- One of two discs that clamp a brake star in a robot joint. The star must slip at about 0.3 N m, so that a sudden stop spares the gear.
- The shaft turns the discs: Ø19, with two flats 17.4 apart.
- Star: steel, 1 mm thick, ring of bore 19.3 and outside 24.
- From the spring's seat to the retaining ring there are 9.4 mm. The spring, Ø24.5 to Ø29.5, gives 45 N at a height of 5.4 mm and bears on one disc. The retaining ring, Ø18 to Ø22.4, backs the other.
- A brake pin slides past outside, parallel to the shaft; its fixed guide comes to 16.4 mm from the axis.
- Dry, up to 3,030 rpm; slips only in a stop.
- 300 discs a year.

Spring, star and two discs share 9.4 mm: (9.4 − 5.4 − 1) / 2 = 1.5 mm for each disc. At that thickness the spring gives its 45 N without any setting.

Phenolic laminate runs dry against steel with a friction of about 0.3. Two faces at a mean radius of 10.8 mm then slip at 2 × 0.3 × 45 × 0.0108 = 0.29 N m. The spread of friction is to be checked with a torque wrench on each rotor.

The outside is Ø30, which supports the whole spring and stays 1.4 mm clear of the brake pin's guide. The bore follows the shaft with 0.15 mm of play all round, flats included, so the disc slides freely along the shaft but has to turn with it. Both discs are the same piece, milled from sheet.

The part in build123d (millimetres):

```python
"""Small friction disc. It is drawn on its own, with its underside at z = 0, not at its place in the joint."""

from dataclasses import dataclass
from build123d import *

WRIST_OFFSET = 94.65


@dataclass(frozen=True)
class Joint:
    """One size of joint module. Z is its axis and points to the lid, X points to the side port; the origin is where the two cross."""
    name: str
    # housing, lid and coupling
    r: float
    front: float
    rim: float
    top: float
    lid_wall: float
    lid_edge: float
    out: float
    port: float
    spigot_r: float
    spigot: float
    port_r: float
    skirt_r: float
    band_end: float
    screws: int
    m: int
    # the coupling's cone point screws: thread, and distance from the shoulder
    cone_m: int
    cone_at: float
    # strain wave reducer
    gear_r: float
    gear_face: float
    spline_r: float
    spline_t: float
    race_r: float
    race_t: float
    brim_t: float
    flex_r: float
    gear_back: float
    gear_circle: float
    out_circle: float
    out_screws: int
    gear_screw: int
    out_screw: int
    # its seals: O-rings by bore and cord, the lip seal by bore, outside and width
    seal: tuple
    flange_seal: tuple
    shaft_seal: tuple
    # motor
    seat: float
    stator_r: float
    stack: tuple
    coil: float
    rotor_r: float
    throat_r: float
    floor: float
    cover_pilot: float
    room_r: float
    channel: tuple
    # shaft
    bore_r: float
    nose_r: float
    nose_end: float
    hub_r: float
    core_r: float
    bearing: tuple
    front_bearing: float
    rear_bearing: float
    tube_bearing: tuple
    # brake, encoders and board
    flat: float
    circlip: tuple
    disc_t: float
    disc_r: float
    ring_r: float
    star_r: float
    tooth: tuple
    tooth_round: float
    clutch_spring: tuple
    pin_at: float
    pin_d: float
    solenoid: tuple
    bell_r: float
    encoder_r: float
    post_r: float
    post: float
    board_r: float

    @property
    def wire_r(self):
        return self.tube_bearing[0] / 2


SMALL = Joint(
    name="Small", r=37.5, front=-37.4, rim=25, top=55, lid_wall=2, lid_edge=5, out=49.5, port=WRIST_OFFSET - 49.5,
    spigot_r=32, spigot=8, port_r=25.5, skirt_r=36.5, band_end=-47.1, screws=8, m=3, cone_m=4, cone_at=4.5,
    gear_r=35, gear_face=-35.5, spline_r=25, spline_t=6.5, race_r=28, race_t=14.1, brim_t=2.4, flex_r=18, gear_back=-12,
    gear_circle=32, out_circle=22, out_screws=8, gear_screw=30, out_screw=20, seal=(52, 1.5), flange_seal=(37, 1), shaft_seal=(14, 20, 3),
    seat=-8, stator_r=25, stack=(-4, 6), coil=3, rotor_r=18, throat_r=24, floor=12, cover_pilot=2.5, room_r=34.5, channel=(16, -4, 18),
    bore_r=5.75, nose_r=7.5, nose_end=-24, hub_r=9.5, core_r=12, bearing=(17, 26, 5), front_bearing=-14, rear_bearing=18, tube_bearing=(9, 14, 4.5),
    flat=8.7, circlip=(18, 22.4, 1.1), disc_t=1.5, disc_r=15, ring_r=12, star_r=21, tooth=(3, 1.5), tooth_round=4, clutch_spring=(24.5, 29.5), pin_at=19.4, pin_d=3, solenoid=(12, 20, 6),
    bell_r=22.7, encoder_r=12.5, post_r=28.5, post=23, board_r=32.5)
CLUTCH_PLAY = 0.15
UP = (Align.CENTER, Align.CENTER, Align.MIN)
j = SMALL

with BuildSketch() as bore:
    Circle(j.hub_r + CLUTCH_PLAY)
    Rectangle(2 * (j.flat + CLUTCH_PLAY), 2 * j.disc_r, mode=Mode.INTERSECT)
with BuildPart() as part:
    Cylinder(j.disc_r, j.disc_t, align=UP)
    extrude(bore.sketch, amount=j.disc_t, mode=Mode.SUBTRACT)

result = part.part
```
